The rail closes the front of a chest below its lowest drawer and ties the two front legs together.

- The legs are 22 mm thick and stand 910 mm apart. Each has two holes for 8 x 30 dowels in its inner edge, 15.5 mm deep, at mid-thickness and 50 mm apart in height.
- The chest's bottom board, 16 mm thick, butts against the rear face, centred midway between those dowels. From the middle of the rail, it has cams for bolts at 0 and ±352 mm and dowels at ±320 mm.
- The front face lies level with the legs and is in full view.
- The bottom board may pass up to 300 N down into each end.
- Parents push the joints together by hand, so the fit must allow for small errors in length.
- 2,000 a year.

A plain rectangle does this job: MDF, 909 x 90 x 22 mm, ripped, crosscut, bored and lacquered. The 22 mm matches the legs, so the faces come out level.

It is 0.5 mm short at each end. The dowels set its place, and a rail cut slightly long still doesn't force the legs apart.

Each end has two dowel holes, 50 mm apart and 15.5 mm deep, half a dowel and a little room. One dowel would let the rail rock about its length; two stop that and share the 300 N, 150 N each. The 90 mm height leaves 20 mm from each dowel's centre to the nearest edge.

The rear face has three 5 mm holes for the cam bolts, 12 mm deep, and two dowel holes, 11 mm deep, all on the middle line. None reaches the front face, whose edges are rounded to 1 mm.

The model, in OpenSCAD:

```openscad
// Lower rail, lying on its front face: x runs along it from the middle, y over its height, and the rear face is at z = 0.

$fn = 96;

WIDTH = 1090;
THICK = 22;
FRAME_W = 90; // stiles and rails
EDGE_R = 1; // on the faces that a hand meets
FRAME_PLAY = 0.5; // at the butt ends of stiles and lower rail, which dowels locate
BOLT_HOLE = 5;
BOLT_DEPTH = 12;
DOWEL_D = 8;
DOWEL_L = 30;
DOWEL_IN_FACE = 10;
FACE_ROOM = 1;
RAIL_CAM_X = [-352, 0, 352];
RAIL_DOWEL_X = [-320, 320];
RAIL_END_PITCH = 50; // two dowels at each end keep the lower rail from rocking
OPEN_X = WIDTH / 2 - FRAME_W;
END_DEPTH = DOWEL_L / 2 + FACE_ROOM - FRAME_PLAY;
RAIL_L = 2 * (OPEN_X - FRAME_PLAY);
EPS = 0.01;

// Section with its top at y = 0 and its two lower corners rounded
module section(width) {
    hull() {
        translate([-width / 2, EDGE_R - THICK])
            square([width, THICK - EDGE_R]);
        for (side = [-1, 1])
            translate([side * (width / 2 - EDGE_R), EDGE_R - THICK])
                circle(r = EDGE_R);
    }
}

// The rounded edges of the front face meet in mitres at its corners
module blank() {
    intersection() {
        rotate([90, 0, 0])
            linear_extrude(height = FRAME_W + 2 * EPS, center = true)
                section(RAIL_L);
        rotate([90, 0, 90])
            linear_extrude(height = RAIL_L + 2 * EPS, center = true)
                section(FRAME_W);
    }
}

// Blind hole down from the rear face
module rear_hole(d, depth) {
    translate([0, 0, -depth])
        cylinder(d = d, h = depth + EPS);
}

difference() {
    blank();

    for (x = RAIL_CAM_X)
        translate([x, 0, 0])
            rear_hole(BOLT_HOLE, BOLT_DEPTH);

    for (x = RAIL_DOWEL_X)
        translate([x, 0, 0])
            rear_hole(DOWEL_D, DOWEL_IN_FACE + FACE_ROOM);

    for (end = [-1, 1], k = [-1, 1])
        translate([end * (RAIL_L / 2 - END_DEPTH), k * RAIL_END_PITCH / 2, -THICK / 2])
            rotate([0, end * 90, 0])
                cylinder(d = DOWEL_D, h = END_DEPTH + EPS);
}
```
